Motor pulley for a robot's wrist drive, 26 teeth, for an HTD 5M belt 9 mm wide.

Distances run from the motor's flange face. The shaft is 8 mm, its shoulder at 4 and its end at 15, with a 2 mm key and an M3 thread for a screw with a washer of 10 × 0.8. The belt runs from 10 to 19. Four screw tips stand up to 5 on a 46 mm circle, and a cover's inner wall is at 24.

The other pulley guides the belt's outer edge; this one must guide the edge next to the motor. The belt goes on from the cover's side, with this pulley already in place.

Peak torque 0.8 N m, reversing, at up to 5,800 rpm. The motor is small, so inertia counts. The room is dry and closed. 3,000 a year.

With a small motor, inertia speaks for aluminium. I take 7075-T6, turned, with the grooves cut on the mill and the keyway broached.

26 teeth at 5 mm pitch give a rim of 40.2 mm. The toothed part runs from 9.6 to 19.4, which leaves the belt 0.4 mm on each side. A single flange, 46.2 mm across and 1.5 thick, guides the belt on the motor's side; the other end is open, so the belt slides on.

The flange starts at 8.1, about 3 mm above the screw tips. Below it a slim hub of 14 mm reaches the shaft's shoulder.

At the outer end a 10.6 mm recess takes washer and screw. The head ends just below the pulley's face, so nothing stands toward the cover.

The model, in build123d:

```python
"""B motor pulley."""

import math
from typing import NamedTuple
from build123d import *

FLOOR = Location()
FORE, AFT, LEFT, RIGHT, UP, DOWN = (Vector(v) for v in ((1, 0, 0), (-1, 0, 0), (0, 1, 0), (0, -1, 0), (0, 0, 1), (0, 0, -1)))
LEAD = 0.5  # lead-in chamfer
PITCH = {3: 0.5, 4: 0.7, 5: 0.8, 6: 1.0, 8: 1.25, 10: 1.5, 12: 1.0, 16: 2.0, 20: 1.5}  # M12 and M20 are fine threads
CLEARANCE = {3: 3.4, 4: 4.5, 5: 5.5, 6: 6.6, 8: 9, 10: 11, 16: 18}
COUNTERBORE = {3: 6.5, 4: 8, 5: 10, 6: 11, 8: 15, 10: 18, 16: 33}
KEY = {8: 2, 10: 3, 14: 5, 16: 5, 22: 6}  # DIN 6885, by shaft


class Screws(NamedTuple):
    """A set of like screws. spots: under their heads; out: the way they come out; grip: what they clamp;
    sink: height of the counterbore; through: length of a thread that is tapped right through; washer: its share of the grip."""
    name: str
    spots: list
    out: Vector
    size: int
    length: float
    grip: float
    sink: float = 0
    through: float = 0
    washer: float = 0

    def moved(self, place):
        return self._replace(spots=[point(place, p) for p in self.spots], out=way(place, self.out))

    def seen_from(self, place):
        return self.moved(place.inverse())

    def holes(self, spot_face=0):
        seats = [Vector(p) - self.out * self.washer for p in self.spots]
        return Holes(self.name, seats, self.out, CLEARANCE[self.size], self.grip - self.washer + 0.5, sink=self.sink, sink_d=spot_face or COUNTERBORE[self.size])

    def holes_from_behind(self):
        return Holes(self.name, [Vector(p) - self.out * self.grip for p in self.spots], -self.out, CLEARANCE[self.size], self.grip - self.washer + self.sink + 0.5)

    def threads_from_behind(self):
        return self._replace(spots=[Vector(p) - self.out * (2 * self.grip + self.through) for p in self.spots], out=-self.out).threads()

    def counterbores(self):
        return self.holes()._replace(depth=0)

    def threads(self, spot_face=0, sink=0):
        pitch = PITCH[self.size]
        thread = self.through + 2 * pitch if self.through else self.length - self.grip + 2 * pitch
        mouths = [Vector(p) - self.out * self.grip for p in self.spots]
        return Holes(self.name, mouths, self.out, self.size - pitch, thread + 2 * pitch, self.size, thread, sink, spot_face)


class Holes(NamedTuple):
    """Drilled holes from spots inward, tapped or reamed, under a counterbore."""
    name: str
    spots: list
    out: Vector
    d: float
    depth: float
    tap: int = 0
    thread: float = 0
    sink: float = 0
    sink_d: float = 0
    reamed: bool = False

    def seen_from(self, place):
        return self._replace(spots=[point(place.inverse(), p) for p in self.spots], out=way(place.inverse(), self.out))

    def facing(self, play):
        return self._replace(out=-self.out, d=self.d + play)


def point(place, p):
    return (place * Pos(Vector(p))).position


def way(place, v):
    return point(place, v) - place.position


def at(origin, out, x=None):
    """The place of a piece whose z points along out."""
    return Location(Plane(Vector(origin), x_dir=x or (LEFT if abs(out.X) > 0.9 else FORE - out * out.X), z_dir=out))


def on(out, level, u, v):
    """A point on a face square to an axis; u and v are the two other coordinates, in the order x, y, z."""
    return Vector(level, u, v) if abs(out.X) > 0.9 else Vector(u, level, v) if abs(out.Y) > 0.9 else Vector(u, v, level)


def polar(radius, degrees, centre=(0, 0)):
    return centre[0] + radius * math.cos(math.radians(degrees)), centre[1] + radius * math.sin(math.radians(degrees))


def bolt_circle(out, level, d, count, first=0, centre=(0, 0)):
    return [on(out, level, *polar(d / 2, first + 360 * k / count, centre)) for k in range(count)]


def oblong(u0, u1, v0, v1, radius=0):
    return [(u0, v0, radius), (u1, v0, radius), (u1, v1, radius), (u0, v1, radius)]


def rounded_corners(corners):
    """For each corner (u, v, radius): the point itself, or start, middle and end of its arc."""
    result = []
    for before, here, after in zip(corners[-1:] + corners[:-1], corners, corners[1:] + corners[:1]):
        p, radius = Vector(here[:2]), here[2] if len(here) > 2 else 0
        a, b = (Vector(before[:2]) - p).normalized(), (Vector(after[:2]) - p).normalized()
        half = math.radians(a.get_angle(b)) / 2
        result.append([p + a * (radius / math.tan(half)), p + (a + b).normalized() * (radius / math.sin(half) - radius), p + b * (radius / math.tan(half))] if radius else [p])
    return result


def outline(corners):
    """A face within corners (u, v) or (u, v, radius)."""
    stations, edges = rounded_corners(corners), []
    for here, after in zip(stations, stations[1:] + stations[:1]):
        if len(here) == 3:
            edges.append(Edge.make_three_point_arc(*here))
        if (after[0] - here[-1]).length > 1e-6:
            edges.append(Edge.make_line(here[-1], after[0]))
    face = Face(Wire(edges))
    return face if face.normal_at().Z > 0 else outline(corners[::-1])


def prism(corners, axis, start, end, draft=0, edge=0):
    """An outline drawn at start and extruded along an axis to end, narrowing by draft, with its far edge rounded."""
    out = Vector([abs(c) for c in axis]) * math.copysign(1, end - start)
    plane = Plane(at(on(axis, start, 0, 0), out))
    with BuildPart() as part:
        sketch = outline([(*tuple(plane.to_local_coords(on(axis, start, *c[:2])))[:2], *c[2:]) for c in corners])
        extrude(sketch, abs(end - start), taper=draft)
        if edge:
            fillet(part.faces().sort_by(Axis.Z)[-1].edges(), edge)
    return plane.location * part.solid()


def turned(profile, place=FLOOR):
    """A profile (diameter, z) or (diameter, z, radius), revolved about z."""
    with BuildPart() as part:
        revolve(Plane.XZ * outline([(c[0] / 2, *c[1:]) for c in profile]), Axis.Z)
    return place * part.solid()


def chamfered(profile, size=LEAD):
    """An anticlockwise profile (diameter, z) with its square outer corners broken."""
    result = []
    for before, here, after in zip(profile[-1:] + profile[:-1], profile, profile[1:] + profile[:1]):
        a, b = Vector((here[0] - before[0]) / 2, here[1] - before[1]), Vector((after[0] - here[0]) / 2, after[1] - here[1])
        if here[0] and a.cross(b).Z > 0 and abs(a.dot(b)) < 1e-6 and min(a.length, b.length) > 2.5 * size:
            a, b = a.normalized() * size, b.normalized() * size
            result += [(here[0] - 2 * a.X, here[1] - a.Y), (here[0] + 2 * b.X, here[1] + b.Y)]
        else:
            result.append(here)
    return result


class Belt(NamedTuple):
    """A toothed belt with the teeth of its two pulleys. line: from their rims to its cords; groove: width, depth and tip radius."""
    name: str
    length: float
    motor: int
    driven: int
    pitch: float = 5
    line: float = 0.57
    back: float = 1.7
    groove: tuple = (3.2, 2.15, 0.45)

    def rim(self, teeth):
        return teeth * self.pitch / math.pi - 2 * self.line

    @property
    def span(self):
        straight = self.length - self.pitch * (self.motor + self.driven) / 2
        return (straight + math.sqrt(straight ** 2 - 2 * (self.rim(self.driven) - self.rim(self.motor)) ** 2)) / 4

    def groove_arcs(self, teeth):
        """The groove on +x as three arcs: tip, root and tip."""
        width, depth, tip = self.groove
        half, rim = width / 2, self.rim(teeth) / 2
        root, reach = Vector(rim - depth + half, 0), rim + 0.02 - tip
        centre = Vector(polar(reach, math.degrees(math.acos((root.X ** 2 + reach ** 2 - (half + tip) ** 2) / (2 * root.X * reach)))))
        outward, inward = centre.normalized(), (root - centre).normalized()
        first = [centre + toward.normalized() * tip for toward in (outward, outward + inward, inward)]
        last = [Vector(p.X, -p.Y) for p in reversed(first)]
        return [first, [first[-1], Vector(rim - depth, 0), last[0]], last]


class Servo(NamedTuple):
    """An AC servo motor: its flange face is z = 0, its shaft points to +z, its sockets to +x."""
    name: str
    frame: float
    body: float
    length: float
    flange: float
    pilot: float
    spigot: float
    shaft: float
    shoulder: float
    reach: float
    circle: float
    screw: int
    end_screw: int
    grams: float

    @property
    def joints(self):
        """Where stator and brake, and brake and encoder meet."""
        return -round(0.58 * self.length), -round(0.82 * self.length)

    @property
    def sockets(self):
        """The mouths of the power and the encoder socket."""
        stand = self.body / 2 + (12 if self.frame > 60 else 5)
        return Vector(stand, 0, sum(self.joints) / 2), Vector(stand, 0, (self.joints[1] - self.length) / 2)

    def screws(self, name, place, length, through=0):
        spots = bolt_circle(UP, -self.flange, self.circle, 4, 45)
        return Screws(name, spots, DOWN, self.screw, length, self.flange, through=through).moved(place)


MINI = Servo("AC servo motor 200 V 150 W 0.48 N m, frame 40, with 24 V brake 0.48 N m and absolute encoder", 40, 38, 100, 5, 30, 2.5, 8, 4, 15, 46, 4, 3, 700)
B_BELT = Belt("toothed belt HTD 600-5M-9", 600, 26, 24)
PULLEY_TEETH = (9.6, 19.4)
END_WASHER = {3: (10, 0.8), 4: (14, 1), 5: (20, 1.5), 6: (28, 2)}


def motor_pulley_profile(belt, motor, teeth=PULLEY_TEETH):
    d, (start, end), hub = belt.rim(belt.motor), teeth, 2 * motor.shaft - 2
    web, recess = motor.reach + 0.5, END_WASHER[motor.end_screw][0] + 0.6
    return chamfered([(motor.shaft, motor.shoulder), (hub, motor.shoulder), (hub, start - 1.5), (d + 6, start - 1.5), (d + 6, start), (d, start), (d, end), (recess, end), (recess, web), (motor.shaft, web)], 0.3)


def keyway_top(shaft):
    return shaft / 2 + {2: 1.0, 3: 1.4, 5: 2.3, 6: 2.8}[KEY[shaft]]  # DIN 6885


def cut_keyway(shaft, start, end):
    add(prism(oblong(0, keyway_top(shaft), -KEY[shaft] / 2, KEY[shaft] / 2), UP, start, end), mode=Mode.SUBTRACT)


def cut_grooves(belt, teeth, start, end):
    arcs = belt.groove_arcs(teeth)
    mouth = Wire.make_polygon([arcs[-1][-1], arcs[-1][-1] * 1.1, arcs[0][0] * 1.1, arcs[0][0]], close=False)
    groove = Solid.extrude(Pos(0, 0, start) * Face(Wire([*(Edge.make_three_point_arc(*arc) for arc in arcs), *mouth.edges()])), UP * (end - start))
    add([Rot(0, 0, 360 * k / teeth) * groove for k in range(teeth)], mode=Mode.SUBTRACT)


belt = B_BELT
motor = MINI
teeth = PULLEY_TEETH

with BuildPart() as pulley:
    add(turned(motor_pulley_profile(belt, motor, teeth)))
    cut_grooves(belt, belt.motor, *teeth)
    cut_keyway(motor.shaft, 0, motor.reach + 0.5)

result = pulley.part
```
